Under each motor of an outdoor drone, a round metal housing holds the motor's electronics and a navigation lamp. This part closes the housing from below and lets the lamp be seen. 8,000 are needed a year.

Datum: the gasket's lower face; up is into the housing.
- The housing is 43 mm across outside, with a 40 mm bore.
- A flat silicone gasket, 43 mm outside and 39.8 inside, is 2 mm thick and must end up squeezed to 1.6.
- Two metal posts with M2.5 threads come down at 16 mm either side of the centre. They are hexagons, 4.5 mm across flats, and their corners may point any way. Their ends are 0.5 mm above the datum once the gasket is at 1.6 mm.
- Sealing washers for M2.5 are 6 mm across and 0.5 thick.
- Nothing limits the depth below.

It meets rain, grit and knocks from -20 to 45 °C, and comes off for repairs.

The cover must be clear, tough in frost, and squeeze its gasket by a set amount. Polycarbonate gives the first two, and injection moulding suits a thin tub with screw bosses.

The tub is 6.2 mm deep with a 1.5 mm floor. Its flat rim bears on the gasket. Inside the rim a thin collar, 39.6 mm across, rises 3 mm, through the gasket and 1.4 mm into the 40 mm bore, and centres the cover.

Two bosses, joined to the side wall, end 0.5 mm above the rim, exactly where the posts end. When the screws are tight, plastic stands on metal and the gasket is at 1.6 mm. The screws get 0.15 N m above their running torque: at about 0.35 N m each would pull 700 N, and the 10.9 mm² of plastic under a post's end would yield at 64 MPa.

The screw heads sit in 6.4 mm counterbores, which take the sealing washers and keep the heads out of harm. That leaves 2 mm of boss under the head. The hollow has 1 degree of draft, and the lower edge is bevelled.

The posts set the hollow's width, 38 mm across at the top. A post's corner can reach 16 + 2.6 = 18.6 mm from the centre. With a hollow of 37 mm the collar's inside would be at 18.44 mm beside the post's end, 0.16 mm too near. At 38 mm it is at 18.94 mm. That gives the corner 0.34 mm of room, more than the collar's 0.2 mm of play in the bore, and leaves the collar about 0.8 mm thick.

CAD program (build123d, mm):

```python
"""Pod lens. Clear cover of the drive and its navigation lamp; z = 0 bears on the gasket."""

from math import cos, radians, sin, tan
from build123d import *

POD_D = 43
POD_BOTTOM = -14
POD_CEILING = 7
POST_Y = 16
POST_LENGTH = 20
PAD_T = 0.5
GASKET_T = 1.6
LENS_DEPTH = 6.2
BOARD_T = 1.6
WALL = 1.5
DRAFT = 1
CLEAR = {2.2: 2.6, 2.5: 2.9, 3: 3.4, 4: 4.5}
CUT = Mode.SUBTRACT
UP = (Align.CENTER, Align.CENTER, Align.MIN)


def both(points):
    """Points and their mirror images about x = 0, in order round an outline."""
    return [*points, *((-x, y) for x, y in reversed(points))]


def corners(half, y=0):
    return both([(half[0], y + half[1]), (half[0], y - half[1])])


def polar(radius, count, start=0):
    return [(radius * cos(radians(start + 360 * k / count)), radius * sin(radians(start + 360 * k / count))) for k in range(count)]


def lean(height, draft=DRAFT):
    return height * tan(radians(draft))


def outline(points, plane=Plane.XY, radius=0):
    with BuildSketch(plane) as sketch:
        turn = sum(a[0] * b[1] - a[1] * b[0] for a, b in zip(points, [*points[1:], points[0]]))
        Polygon(*(points if turn > 0 else points[::-1]), align=None)
        if radius:
            fillet(sketch.vertices(), radius)
    return sketch.sketch


def turned(profile, mode=Mode.ADD):
    """Revolves (radius, z) points about z."""
    revolve(outline(profile, Plane.XZ), Axis.Z, mode=mode)


def bosses(d, z0, z1, at=((0, 0),), plane=Plane.XY, mode=Mode.ADD):
    with Locations(*[plane.location * Pos(x, y, z0) for x, y in at]):
        Cylinder(d / 2, z1 - z0, align=UP, mode=mode)


def holes(d, z0, z1, at=((0, 0),), plane=Plane.XY):
    bosses(d, z0, z1, at, plane, CUT)


def drafted(x, y, width, length, z0, z1, radius, draft=DRAFT, mode=Mode.ADD):
    """A block that narrows from z0 to z1; a negative draft widens it."""
    by = lean(abs(z1 - z0), draft)
    loft([outline([(x + u, v) for u, v in corners((width / 2 - less, length / 2 - less), y)], Plane.XY.offset(z), radius and radius - less) for z, less in ((z0, 0), (z1, by))], True, mode=mode)


def pegs(d, z0, z1, at=((0, 0),), plane=Plane.XY, mode=Mode.ADD, draft=DRAFT):
    """Bosses or cores that narrow from z0 to z1; a negative draft widens them."""
    radii = [d / 2, d / 2 - lean(abs(z1 - z0), draft)]
    with Locations(*[plane.location * Pos(x, y, min(z0, z1)) for x, y in at]):
        Cone(*(radii if z1 > z0 else radii[::-1]), abs(z1 - z0), align=UP, mode=mode)


def solid_of(profile):
    turned([(0, profile[0][1]), *profile, (0, profile[-1][1])])


LENS_POST = POD_CEILING - PAD_T - BOARD_T - POST_LENGTH - POD_BOTTOM + GASKET_T


def lens_hollow():
    with BuildPart() as part:
        pegs(POD_D - 5, 4, WALL - LENS_DEPTH)  # clears the posts' corners, whichever way they point
        for side in (1, -1):  # screw bosses, joined to the wall
            drafted(0, side * (POST_Y + 3), 9, 15, WALL - LENS_DEPTH, LENS_POST, 4.3, mode=CUT)
    return part.part


r = POD_D / 2
with BuildPart() as part:
    solid_of([(r - 1, -LENS_DEPTH), (r - 0.1, 2 - LENS_DEPTH), (r, 0), (r - 1.7, 0), (r - 1.75, GASKET_T + 1.4)])
    add(lens_hollow(), mode=CUT)
    holes(CLEAR[2.5], -LENS_DEPTH, LENS_POST, polar(POST_Y, 2, 90))
    pegs(6.4, -LENS_DEPTH, LENS_POST - 2, polar(POST_Y, 2, 90), mode=CUT)

result = part.part
```
